One piece must be final wheel, output shaft and sensor drive of a steering servo. The datum is the wheel's underside.

A glass-filled nylon pinion drives it at 3.25 to 1: 8 teeth, module 0.4, shift 0.5, 20°, axis 7.0 mm away, reaching up to 4.5. The case's roof, of the same nylon, is at 4.6, with a 5.06 mm bearing bore from there to 6.3. A nylon hub sits at 6.5 and must turn with the output without play. A 2 mm tapping screw clamps it, with its tip at 4.5.

From below comes the sensor's 2 mm shaft, ending at 2.9 and 1.5 across its flat, which faces the pinion at mid-travel. It must follow without play. Another gear idles on that shaft, up to 0.05 mm below the datum, and the pinion's own wheel passes 0.25 mm below it.

A fixed stop, 2 mm wide, hangs down to 3.35 opposite the pinion, from 3.45 mm radius outward. It must end the turn at 55° each way. Torque reaches 0.18 N m at stall. The wall is 5.85 mm from the axis. We need 200,000 a year.

Acetal slides well and differs from the nylon of pinion, bearing and hub, so one moulding can do all three jobs.

The wheel has 26 teeth, is 11.3 mm across and 4.4 mm wide. Steering never brings the half opposite the pinion into mesh, so its top is relieved by 1.3 mm there. The relief's two ends meet the stop at 55°.

A 6.4 mm shoulder runs 0.1 mm under the roof, and a 5 mm neck fills the bearing with 0.06 mm of play. Above it stand six straight splines, 4.8 across and 2 mm long. At stall each carries 0.18 N m / 2.1 mm / 6 = 14 N.

The sensor's shaft is pressed into a flatted socket, 0.03 mm tight. The screw's 1.7 mm pilot ends 0.7 mm above that socket.

Pockets 2 mm deep thin the thick middle, which would otherwise sink. Three spokes remain between them and carry the gates, sunk by 0.3 mm.

CAD program (CadQuery, mm):

```python
"""Output gear. Its underside lies on z = 0, and the pinion is toward +x.

CASE_H, CEILING, DECK_TOP, WHEEL_Z, STOP_Z and HUB_Z count from the case's base, 24.4 mm below that underside.
"""

import math
import cadquery as cq

CASE_H = 30
CASE_W = 13.8  # thickness
WALL = 1
FIT = 0.05
LEAD_IN = 0.3
PRESS = 0.03
CEILING = CASE_H - WALL
DECK_TOP = 19.1
TIP_ROOM = 0.7
STAGES = [(0.3, 7, 0.55, 35, -0.01, 0.9), (0.3, 10, 0.45, 36, -0.1, 1.2), (0.3, 12, 0.45, 34, -0.1, 2.2), (0.4, 8, 0.5, 26, 0.05, 4.4)]
PRESSURE_ANGLE, BACKLASH = 20, 0.08  # the last in modules, for each gear
WHEEL_TOOTH = (1.1, 1.1)
WHEEL_GAP = 0.25
WHEEL_Z = [DECK_TOP + WHEEL_GAP + sum(s[5] + WHEEL_GAP for s in STAGES[:k]) for k in range(4)]
GATES = 3
GATE_R = 2.8
GATE_WELL_DEEP = 0.3
NECK_D = 5
THRUST_D = 6.4
THRUST_PLAY = 0.1
SPLINES, SPLINE_D, SPLINE_ROOT_D, SPLINE_W, SPLINE_H = 6, 4.8, 3.7, 1.1, 2
WEB_HUB_D, WEB_RIM_D, WEB_DEEP, SPOKE_W = 4.4, 7.2, 2, 1.2
STOP_W, STOP_DEEP, STOP_ANGLE = 2, 1.3, 55
STOP_Z = WHEEL_Z[3] + STAGES[3][5] - STOP_DEEP  # floor of the relief that the case's stop stands in
POT_SHAFT_D = 2
POT_FLAT = 1.5
POT_SOCKET = 3.1
HUB_Z = 30.9
POST_TOP = 14
TAP_PILOT = 1.7
CENTRE_SCREW_L = 16


def level(z):
    return cq.Workplane("XY", origin=(0, 0, z))


def polar(r, angle):
    return r * math.cos(angle), r * math.sin(angle)


def bore(d, z0, z1, mouth=LEAD_IN):
    """A round hole from z0 to z1, with a lead-in of that size at z0."""
    way = math.copysign(1, z1 - z0)
    points = [(0, z0), (d / 2 + mouth, z0), (d / 2, z0 + way * mouth), (d / 2, z1), (0, z1)]
    return cq.Workplane("XZ").polyline(points).close().revolve(360, (0, 0), (0, 1))


def gear_outline(module, teeth, shift, addendum, dedendum, phase):
    """Involute teeth with round roots. Phase 0 puts a tooth on +x, 0.5 a gap."""
    alpha = math.radians(PRESSURE_ANGLE)
    pitch_r = module * teeth / 2
    base_r, tip_r, root_r = pitch_r * math.cos(alpha), pitch_r + module * (shift + addendum), pitch_r + module * (shift - dedendum)
    foot_r = root_r + 0.25 * module
    flank_r = (base_r + tip_r) / 2

    def half_angle(r):
        roll = math.acos(min(base_r / r, 1))
        return (math.pi / 2 + 2 * shift * math.tan(alpha) - BACKLASH) / teeth + math.tan(alpha) - alpha - math.tan(roll) + roll

    step = 2 * math.pi / teeth
    foot = half_angle(foot_r)
    wire = cq.Workplane("XY").moveTo(*polar(foot_r, phase * step - foot))
    for k in range(teeth):
        middle = (k + phase) * step

        def flank(r, side):
            return polar(r, middle + side * half_angle(r))

        wire = (
            wire.lineTo(*flank(base_r, -1))
            .threePointArc(flank(flank_r, -1), flank(tip_r, -1))
            .threePointArc(polar(tip_r, middle), flank(tip_r, 1))
            .threePointArc(flank(flank_r, 1), flank(base_r, 1))
            .lineTo(*flank(foot_r, 1))
            .threePointArc(polar(root_r, middle + step / 2), polar(foot_r, middle + step - foot))
        )
    return wire.close()


def wheel_outline(stage):
    module, _, _, teeth, shift, _ = STAGES[stage]
    return gear_outline(module, teeth, shift, *WHEEL_TOOTH, 0.5)


def flatted(d, across, play=0):
    """A shaft's section with a flat toward +x, or the hole that takes it."""
    r, x = (d + play) / 2, across - d / 2 + play / 2
    y = math.sqrt(r**2 - x**2)
    return cq.Workplane("XY").moveTo(x, y).threePointArc((-r, 0), (x, -y)).close()


def flatted_mouth(d, across, play, deep, angle):
    """The lead-in of a flatted hole, which narrows upward from z = 0."""
    r, x = (d + play) / 2, across - d / 2 + play / 2
    inset = deep * math.tan(math.radians(angle))
    cone = cq.Workplane("XZ").polyline([(0, 0), (r, 0), (r - inset, deep), (0, deep)]).close().revolve(360, (0, 0), (0, 1))
    flat = cq.Workplane("XZ").polyline([(-d, 0), (x, 0), (x - inset, deep), (-d, deep)]).close().extrude(d, both=True)
    return cone.intersect(flat)


def spline():
    """The straight-sided spline that keys the hub on the output, without play."""
    return (
        cq.Sketch()
        .circle(SPLINE_ROOT_D / 2)
        .parray(SPLINE_ROOT_D / 2, 0, 360, SPLINES)
        .rect(SPLINE_ROOT_D / 2, SPLINE_W)
        .reset()
        .circle(SPLINE_D / 2, mode="i")
        .clean()
    )


width, thrust, shoulder = STAGES[3][5], CEILING - THRUST_PLAY - WHEEL_Z[3], HUB_Z - WHEEL_Z[3]
gear = wheel_outline(3).extrude(width)

# relief in the half that never meshes; its two ends meet the case's stop
apex = STOP_W / 2 / math.sin(math.radians(STOP_ANGLE))
far_x, far_y = polar(CASE_W, math.radians(180 - STOP_ANGLE))
relief = (
    level(STOP_Z - WHEEL_Z[3])
    .polyline([(apex, 0), (apex + far_x, far_y), (apex + far_x, -far_y)])
    .close()
    .extrude(STOP_DEEP)
)
gear = (
    gear.cut(relief)
    .union(level(0).circle(THRUST_D / 2).extrude(thrust))
    .union(level(0).circle(NECK_D / 2).extrude(shoulder))
    .union(level(shoulder).placeSketch(spline()).extrude(SPLINE_H))
)
gear = (
    gear.faces(">Z")
    .edges("%CIRCLE")
    .filter(lambda e: e.radius() > SPLINE_ROOT_D / 2 + FIT)
    .chamfer(LEAD_IN)
)

web = level(0).circle(WEB_RIM_D / 2).circle(WEB_HUB_D / 2)
gear = gear.cut(web.extrude(GATE_WELL_DEEP))

# pockets between three spokes, which carry the gates
spokes = level(0).polarArray(GATE_R, 0, 360, GATES).rect(GATE_R, SPOKE_W).extrude(WEB_DEEP)
pockets = level(0).circle(WEB_RIM_D / 2).circle(WEB_HUB_D / 2).extrude(WEB_DEEP).cut(spokes)
gear = gear.cut(pockets)

gear = (
    gear.cut(flatted(POT_SHAFT_D, POT_FLAT, -PRESS).extrude(POT_SOCKET))
    .cut(flatted_mouth(POT_SHAFT_D, POT_FLAT, LEAD_IN, LEAD_IN, 30))
    .cut(bore(TAP_PILOT, shoulder + SPLINE_H, shoulder + POST_TOP - CENTRE_SCREW_L - TIP_ROOM))
)

result = gear
```
